This part shields the spinning laser scanner on top of a robot vacuum and must let it see all round. Datum: the scanner's axis and the deck's top face.
- Scanner head: radius 28, top at 15. Its lenses look out between 5.25 and 11.25.
- At most a tenth of the view may be hidden.
- The deck's hole for the scanner has radius 30. The surrounding panels are 2.5 thick, with a cut-out of radius 44.3.
- Two cups in the deck, 39.5 ahead of and behind the axis: 6.2 across, 7 deep, with a 2.9 hole in a 2 mm floor, reached from below.
- Furniture edges hit it from ahead with 100 N.
- Nothing may stand more than 30 above the deck.
- 50,000 a year, with no visible fasteners.

Seeing out and taking a knock pull against each other, so the posts decide the part. There are four, about 4 mm wide at the lenses' middle; on a circle of 207 mm they hide 8 %. The slit runs from 4.5 to 12 above the deck, clear of the lenses.

Each post takes 25 N over a height of 7.5 with both ends held, or 94 N mm. At its thinnest, 4 x 2.8 under the cap, that gives about 22 MPa, less than half of what PC-ABS yields at. Lower down the posts flare into the ring, which stands on the deck.

The part is injection moulded in one. The ring's bore is slightly wider than the cap, so steel from below reaches the cap's underside and the slit needs no slides. The cap is hollow and clears the head by 2 on top and 2.8 at the side. Two bosses take screws from below. The ring has no other holes: the deck below it is solid, so they would lead nowhere.

The part in FreeCAD (millimetres):

```python
"""Turret cap. The scanner's axis is x = y = 0, the deck's top face lies at z = 82, and ahead is -x."""

import math
import FreeCAD as App
import Part
from FreeCAD import Vector

DRAFT = 0.6  # degrees, on moulded faces over 3 high
THIN = 2
PILOT = 2.1
BOSS = 5.6
PILOT_DEPTH = 7.2


def polar(r, angle, about=(0, 0)):
    return about[0] + r * math.cos(math.radians(angle)), about[1] + r * math.sin(math.radians(angle))


DECK_Z = 82
TOP_Z = 84.5
TURRET, RING_R, CAP_R, CAP_Z, SLIT_Z = (-67, 0), 44, 33, 101, (86.5, 94)
CAP_SCREWS = [polar(39.5, a, TURRET) for a in (0, 180)]
CUP_Z = 73


def outline(points):
    """The face within a closed polygon."""
    return Part.Face(Part.makePolygon([*points, points[0]]))


def drafted_disc(r, z0, z1, x=0, y=0):
    """The disc at z0, drawn to z1 and narrowing on the way."""
    height = abs(z1 - z0)
    return Part.makeCone(r, r - height * math.tan(math.radians(DRAFT)), height, Vector(x, y, z0), Vector(0, 0, z1 - z0))


def drafted_block(x0, x1, y, z0, z1):
    """The rectangle from -y to y at z0, drawn down to z1 and narrowing on the way."""
    inset = (z0 - z1) * math.tan(math.radians(DRAFT))
    # A wedge tapers along y, so it is stood up along z
    wedge = Part.makeWedge(x0 + inset, z1, -y + inset, -y, x0, x1 - inset, z0, y - inset, y, x1)
    return wedge.rotated(Vector(0, 0, 0), Vector(1, 0, 0), 90)


def turned(points, rounds=()):
    """A profile of (radius, z) revolved about z; rounds: (corner, radius)."""
    solid = outline([Vector(x, 0, z) for x, z in points]).revolve(Vector(0, 0, 0), Vector(0, 0, 1), 360)
    for (x, z), r in rounds:
        edges = [e for e in solid.Edges
                 if abs(e.CenterOfMass.z - z) < 1e-3 and abs(e.Length - 2 * math.pi * x) < 1e-3]
        solid = solid.makeFillet(r, edges)
    return solid


def around(shape):
    """Four copies about z, on the diagonals."""
    return [shape.rotated(Vector(0, 0, 0), Vector(0, 0, 1), a) for a in (45, 135, 225, 315)]


def cap_cone(grow=0):
    """The cone on which the cap's skirt, its posts and the ring's bore lie."""
    return turned([(0, DECK_Z - 1), (CAP_R + 1.3 + grow, DECK_Z - 1), (CAP_R + grow, SLIT_Z[1]), (0, SLIT_Z[1])])


top = [(0, SLIT_Z[1]), (CAP_R - 0.1, SLIT_Z[1]), (CAP_R - 0.6, CAP_Z), (0, CAP_Z)]
ring = [(CAP_R, SLIT_Z[0]), (CAP_R + 2, SLIT_Z[0]), (RING_R - 2, TOP_Z + 0.8), (RING_R, TOP_Z + 0.8), (RING_R, DECK_Z), (RING_R - 1.8, DECK_Z), (RING_R - 1.8, TOP_Z - 1), (CAP_R, TOP_Z + 0.3)]
bosses, (sill, lintel) = [(x - TURRET[0], y) for x, y in CAP_SCREWS], SLIT_Z
root, waist, crown = sill - 1.5, sill + 1.5, lintel + 3
flare = turned([(CAP_R - 1, root), (CAP_R + 5, root), (CAP_R + 1.4, waist), (CAP_R + 0.8, lintel), (CAP_R - 1, crown)])
buttress = outline([Vector(0, y, z) for y, z in [(-4.5, root), (4.5, root), (2.2, waist), (2, crown), (-2, crown), (-2.2, waist)]]).extrude(Vector(RING_R, 0, 0))

part = turned(ring, [(ring[3], 0.7)])
# Four posts, which flare into the ring and stand on the deck
part = part.fuse([flare.common(b) for b in around(buttress)]).removeSplitter()
part = part.cut(cap_cone())
part = part.fuse(turned(top, [(top[2], 1.5)])).removeSplitter()
skirt = cap_cone(0.3)
posts = [post.common(skirt) for post in around(drafted_block(CAP_R - 2, CAP_R + 3, 2, lintel, root))]
feet = around(drafted_block(CAP_R - 1.8, CAP_R + 0.7, 1.8, root, DECK_Z))
part = part.fuse(posts + feet).removeSplitter()
part = part.cut(drafted_disc(CAP_R - 2.2, SLIT_Z[1], CAP_Z - THIN))
part = part.fuse([drafted_disc(BOSS / 2, TOP_Z, CUP_Z + THIN, x, y) for x, y in bosses]).removeSplitter()
part = part.cut([Part.makeCylinder(PILOT / 2, PILOT_DEPTH, Vector(x, y, CUP_Z + THIN)) for x, y in bosses])

result = part.removeSplitter()
Part.show(result)
```
